The last tilting joint of a robot's wrist needs a housing that straddles a fixed head and carries the tool's drive. Datum: the tilt axis at the wrist's middle plane.

- Head: Ø111, from 44 mm on the near side to 38 on the far side, where a Ø58 land for the bearing stands to 39.5; its neck leaves to the rear. A Ø64 cap on its front ends 51 ahead, and the cap's chamfered rim sweeps a radius of 59.7. Tilt ±120°. A Ø6 hole in the head's far face, 50 behind the axis, takes the gauge pin that sets zero.
- Near side: a drive cover with a Ø116 spigot, 4 deep, seats 66 out; twelve M5 on Ø139. A Ø105 reducer flange turns inside.
- Far side: ball bearing 55 × 72 × 9, inner ring fixed 39.5 to 48.5 out. Nothing may clamp the outer ring sideways.
- Front: reducer, pilot Ø70 × 6, seat 122 ahead; eight M4 on Ø88.
- Far side, 85 ahead: shaft cartridge Ø34, seat 44 out, four M4 on Ø44. A belt joins it to the tilt axis on pulleys 53 to 67 out. Its idler, a Ø30 bearing on an eccentric, is held by an M5 screw 40.5 ahead and 18 up; a cover on eight M4 closes the belt in.
- Load: 16 kg, 318 ahead, at 2.5 g.
- Gears in grease; splashes.
- 200 a year.

The load gives 16 × 9.81 × 2.5 × 0.318 = 125 N m about the tilt axis. The near side takes the drive and the far side steadies it, so the housing is a fork: a Ø158 disc on the near side, a prong on the far side, and a hollow nose in front. It hangs at the end of the arm, so it is A356, sand cast with cores for the gap, the belt room and the gear room.

The gap runs from 46 mm near to 40 mm far, which clears the head by 2 mm on each side. Its front wall stands 61 mm ahead, only 1.3 mm outside the sweep of the cap's rim. That wall is cast and can vary by as much, so each casting must be gauged there, and dressed back to 61 mm where it stands proud. The disc's Ø112 bore leaves 3.5 mm round the reducer's flange.

The prong's bearing seat runs from 40 to 49 mm, half a millimetre beyond the bearing, so no shoulder presses its outer ring sideways. Disc and prong are bored in line in one set-up.

The belt runs in a room that opens at the prong's outer face, 69 mm out, so it can be fitted and tensioned from outside. The gear room behind the front seat has an M10 plug above and one below, to fill and to vent.

The part in FreeCAD (millimetres):

```python
"""Tilting housing."""

import math
import FreeCAD as App
import Part
from FreeCAD import Vector

STOCK = 3  # machining allowance on castings
LEAD = 0.5  # lead-in chamfer
ZERO_D = 6.02  # two such holes line up at each axis's zero, and a 6 mm gauge pin sets its encoder
M = {4: (0.7, 3.3), 5: (0.8, 4.2), 10: (1.5, 8.5)}  # pitch, drill


class Hub(tuple):
    """A circle that an outline wraps; a plain (x, y, r) is a rounded corner."""


UP = App.Placement()
DOWN = App.Placement(Vector(), App.Rotation(Vector(1, 0, 0), 180))
FRONT = App.Placement(Vector(), App.Rotation(Vector(0, 1, 0), -90))
NEAR = App.Placement(Vector(), App.Rotation(Vector(1, 0, 0), 90))
FAR = App.Placement(Vector(), App.Rotation(Vector(0, 0, 1), 180)) * NEAR


def shift(x, y, z=0):
    return App.Placement(Vector(x, y, z), App.Rotation())


def on(side, level, u=0, v=0):
    """The place u, v on a face that looks toward side and lies level away from the origin."""
    return side * shift(u, v, level)


def polar(r, angle):
    return r * math.cos(math.radians(angle)), r * math.sin(math.radians(angle))


def evenly(count, start=0):
    return [start + 360 * k / count for k in range(count)]


def ring(at, circle, angles):
    return [at * shift(*polar(circle / 2, a)) for a in angles]


def places_on(at, points):
    return [at * shift(*p) for p in points]


def seat_of(bearing):
    """The bore that grips the outer ring: M7 for ball bearings."""
    D = bearing[1]
    return D - (0.012 if D < 100 else 0.02)


B6811 = (55, 72, 9)  # d, D, B
B3903 = (17, 30, 10)
HEAD_NEAR = 44
SNOUT_PLUGS = [on(side, 51, -102) for side in (UP, DOWN)]  # to fill and to vent
DISC_D = 158
DISC_BORE = 112
DISC_Y = 66
SIDE_CIRCLE = 139
PRONG_IN, PRONG_OUT, BELT_ROOM_Y, BELT_ROOM_R, CROSS_X = 40, 69, 52, 30, 85
PRONG = [Hub((0, 0, 44)), Hub((-CROSS_X, 0, 40))]
LAND_D = 58
IDLER, IDLER_THROW = (CROSS_X / 2, 18), 2  # seen from the far side; turning the eccentric takes up 1.4 of the belt's length either way
IDLER_SCREW = (IDLER[0] - IDLER_THROW, IDLER[1])
BEND_ZERO_X = 50
BELT_COVER_HOLES = [polar(36.5, a) for a in (-55, 55)] + [(x, z) for x in (-18, -66) for z in (-35.5, 35.5)] + [(x - CROSS_X, z) for x, z in (polar(35, a) for a in (130, -130))]
CARTRIDGE_PILOT, CARTRIDGE_CIRCLE, SNOUT_SEAT_Y = 34, 44, 44
NOSE_X = 122
TOOL_PILOT = 70
TOOL_CIRCLE = 88


def outline(items, inset=0):
    """A face bounded by straight lines, rounded corners and hubs, given anticlockwise."""
    def tangents(circles):
        runs = []
        for (a, ra), (b, rb) in zip(circles, circles[1:] + circles[:1]):
            angle = math.atan2(b.y - a.y, b.x - a.x) - math.asin((rb - ra) / (b - a).Length)
            out = Vector(math.sin(angle), -math.cos(angle), 0)
            runs.append((a + out * ra, b + out * rb, angle))
        return runs

    runs = tangents([(Vector(p[0], p[1], 0), p[2] if isinstance(p, Hub) else 0) for p in items])
    circles = []
    for k, item in enumerate(items):
        x, y, r = item
        centre = Vector(x, y, 0)
        if not isinstance(item, Hub):
            a, b = (Vector(math.cos(t), math.sin(t), 0) for t in (runs[k - 1][2], runs[k][2]))
            centre = centre + (b - a).normalize() * (r / math.cos(a.getAngle(b) / 2))
            r = math.copysign(r, a.cross(b).z)
        circles.append((centre, r - inset))
    runs, edges = tangents(circles), []
    for k, (start, end, angle) in enumerate(runs):
        centre, r = circles[k]
        _, arrival, before = runs[k - 1]
        turn = (angle - before) % (2 * math.pi)
        if r < 0:
            turn -= 2 * math.pi
        half = before + turn / 2
        middle = centre + Vector(math.sin(half), -math.cos(half), 0) * r
        edges += [Part.Arc(arrival, middle, start).toShape(), Part.LineSegment(start, end).toShape()]
    return Part.Face(Part.Wire(edges))


def oblong(x0, x1, y0, y1, r):
    return outline([(x0, y0, r), (x1, y0, r), (x1, y1, r), (x0, y1, r)])


def square(w, h, r):
    return oblong(-w / 2, w / 2, -h / 2, h / 2, r)


def polygon(points):
    return Part.Face(Part.makePolygon(points + points[:1]))


def disc(d):
    return Part.Face(Part.Wire(Part.makeCircle(d / 2)))


def corners(profile):
    """The points of a turned profile of (diameter, z); a third number chamfers that corner."""
    points = []
    for k, (d, z, *chamfered) in enumerate(profile):
        if chamfered:
            for d1, z1, *_ in (profile[k - 1], profile[(k + 1) % len(profile)]):
                share = chamfered[0] / math.hypot((d1 - d) / 2, z1 - z)
                points.append((d + (d1 - d) * share, z + (z1 - z) * share))
        else:
            points.append((d, z))
    return points


def half_section(profile):
    return polygon([Vector(d / 2, 0, z) for d, z in corners(profile)])


def turned(profile):
    return half_section(profile).revolve(Vector(0, 0, 0), Vector(0, 0, 1), 360)


def rod(d, z0, z1):
    return Part.makeCylinder(d / 2, z1 - z0, Vector(0, 0, z0))


def block(x0, x1, y0, y1, z0, z1):
    return Part.makeBox(x1 - x0, y1 - y0, z1 - z0, Vector(x0, y0, z0))


def prism(face, z0, z1):
    return face.extrude(Vector(0, 0, z1 - z0)).translated(Vector(0, 0, z0))


def placed(shape, at):
    return shape.transformed(at.toMatrix())


def across(face, near, far):
    """A straight prism through the arm's middle plane."""
    return placed(prism(face, -far, near), NEAR)


def point_of(d):
    """Height of a 140 degree drill point."""
    return d / 2 * math.tan(math.radians(20))


def drilled(places, d, depth, above=0):
    return [placed(rod(d, -depth, above), at) for at in places]


def tapped(places, m, depth, through=False, above=0):
    pitch, d = M[m]
    deep = depth + 2 * pitch
    if through:
        tool = rod(m, -depth, above)
    else:
        tool = turned([(0, above), (m, above), (m, -depth), (d, -depth), (d, -deep), (0, -deep - point_of(d))])
    return [placed(tool, at) for at in places]


def bored(at, d, depth, above=0):
    """A fitting bore with its lead-in."""
    return [placed(turned([(0, above + 1), (d + 2 * LEAD, above + 1), (d + 2 * LEAD, above), (d, above - LEAD), (d, -depth), (0, -depth)]), at)]


def faced(at, face, stock=STOCK + 1):
    return [placed(prism(face, 0, stock), at)]


def zero_hole(at, depth):
    return [placed(turned([(0, 0), (ZERO_D, 0), (ZERO_D, -depth), (0, -depth - point_of(ZERO_D))]), at)]


def oval(x, y, w, h):
    centre = Vector(x, y, 0)
    if h > w:
        major, minor = Vector(x, y, h / 2), Vector(x, y - w / 2, 0)
    else:
        major, minor = Vector(x, y + w / 2, 0), Vector(x, y, h / 2)
    return Part.Wire(Part.Ellipse(major, minor, centre).toShape())


CROSS = shift(-CROSS_X, 0, 0)
SWING_R = 61


def tilting_housing_casting():
    """The pattern's body less the rooms that the cores leave."""
    sections = [(-NOSE_X - STOCK, 100, 100, 0), (-NOSE_X + 12, 102, 102, 0), (-80, 122, 110, -7), (-40, 128, 132, -14)]
    nose = Part.makeLoft([oval(x, y, w, h) for x, w, h, y in sections], True, False, False, 8)
    y0, y1, height = 8 - DISC_Y, -HEAD_NEAR - 1, 90
    lean = height * math.tan(math.radians(1.1))
    drafted = polygon([Vector(-130, y, z) for y, z in (
        (y0 + lean, -height), (y1 - lean, -height), (y1, 0), (y1 - lean, height), (y0 + lean, height), (y0, 0))]).extrude(Vector(230, 0, 0))
    body = nose.common(block(-200, 0, -DISC_Y - STOCK, PRONG_OUT, -99, 99))
    for part in (
        across(outline([Hub((0, 0, DISC_D / 2)), (-104, 42, 22), (-104, -42, 22)]), DISC_Y, 0).common(drafted),
        placed(rod(DISC_D - 2, HEAD_NEAR + 2, DISC_Y + STOCK), NEAR),
        across(outline(PRONG), -20, PRONG_OUT + STOCK),
        across(outline([Hub((0, 0, 38)), Hub((BEND_ZERO_X, 0, 8))]), -20, BELT_ROOM_Y),
    ):
        body = body.fuse(part)
    body = body.removeSplitter()

    gap = across(outline([(-SWING_R, -22, 12), (-86, -62, 4), (-86, -110, 4), (110, -110, 4), (110, 110, 4), (-86, 110, 4), (-86, 62, 4), (-SWING_R, 22, 12)]), HEAD_NEAR + 2, PRONG_IN)
    gap = gap.fuse([
        placed(rod(DISC_BORE, 0, DISC_Y + 30), NEAR),
        placed(rod(DISC_D + 20, DISC_Y + STOCK, DISC_Y + 30), NEAR),
    ]).removeSplitter()
    belt_room = across(outline([Hub((0, 0, BELT_ROOM_R)), Hub((-CROSS_X, 0, BELT_ROOM_R))]), -BELT_ROOM_Y, PRONG_OUT + 20)
    belt_room = belt_room.fuse([
        across(outline(PRONG, -8), -PRONG_OUT - STOCK, PRONG_OUT + 30),
        placed(rod(2 * BELT_ROOM_R - 0.2, 30, 60), FAR),
        placed(rod(B3903[1] + 2 * IDLER_THROW + 4, BELT_ROOM_Y, PRONG_OUT + 20), FAR * shift(*IDLER_SCREW)),
    ]).removeSplitter()
    gear_room = placed(turned([(0, CROSS_X - 18), (40, CROSS_X - 18, 5), (56, CROSS_X + 12), (56, NOSE_X - 12), (TOOL_PILOT - 2 * STOCK, NOSE_X - 8), (TOOL_PILOT - 2 * STOCK, NOSE_X + STOCK), (116, NOSE_X + STOCK), (116, NOSE_X + 35), (0, NOSE_X + 35)]), FRONT)
    for room in (gap, belt_room, gear_room):
        body = body.cut(room)
    return body.removeSplitter()


def make_tilting_housing():
    housing, near, far, front = tilting_housing_casting(), on(NEAR, DISC_Y), on(FAR, PRONG_OUT), on(FRONT, NOSE_X)
    seat = CROSS * on(FAR, SNOUT_SEAT_Y)
    for tools in (
        faced(near, square(240, 180, 2)),
        bored(near, DISC_BORE + 4, 6),
        tapped(ring(near, SIDE_CIRCLE, evenly(12, 20)), 5, 11),
        bored(on(NEAR, -PRONG_IN), seat_of(B6811), B6811[2]),
        faced(far, square(280, 120, 2)),
        drilled([far], LAND_D + 4, PRONG_OUT - PRONG_IN),
        tapped(places_on(far, [(-x, z) for x, z in BELT_COVER_HOLES]), 4, 8),
        drilled([seat], B6811[0] + 2, 0, above=10),
        bored(seat, CARTRIDGE_PILOT, SNOUT_SEAT_Y - 8),
        tapped(ring(seat, CARTRIDGE_CIRCLE, evenly(4, 45)), 4, 10),
        tapped([on(FAR, BELT_ROOM_Y, *IDLER_SCREW)], 5, BELT_ROOM_Y - PRONG_IN, through=True),
        zero_hole(on(FAR, BELT_ROOM_Y, -BEND_ZERO_X), BELT_ROOM_Y - PRONG_IN),
        faced(front, disc(200)),
        bored(front, TOOL_PILOT, 7),
        tapped(ring(front, TOOL_CIRCLE, evenly(8, 22.5)), 4, 9),
        tapped(SNOUT_PLUGS, 10, 12, above=3),
        drilled(SNOUT_PLUGS, M[10][1], 26),
    ):
        housing = housing.cut(tools)
    return housing.removeSplitter()


result = make_tilting_housing()
Part.show(result)
```
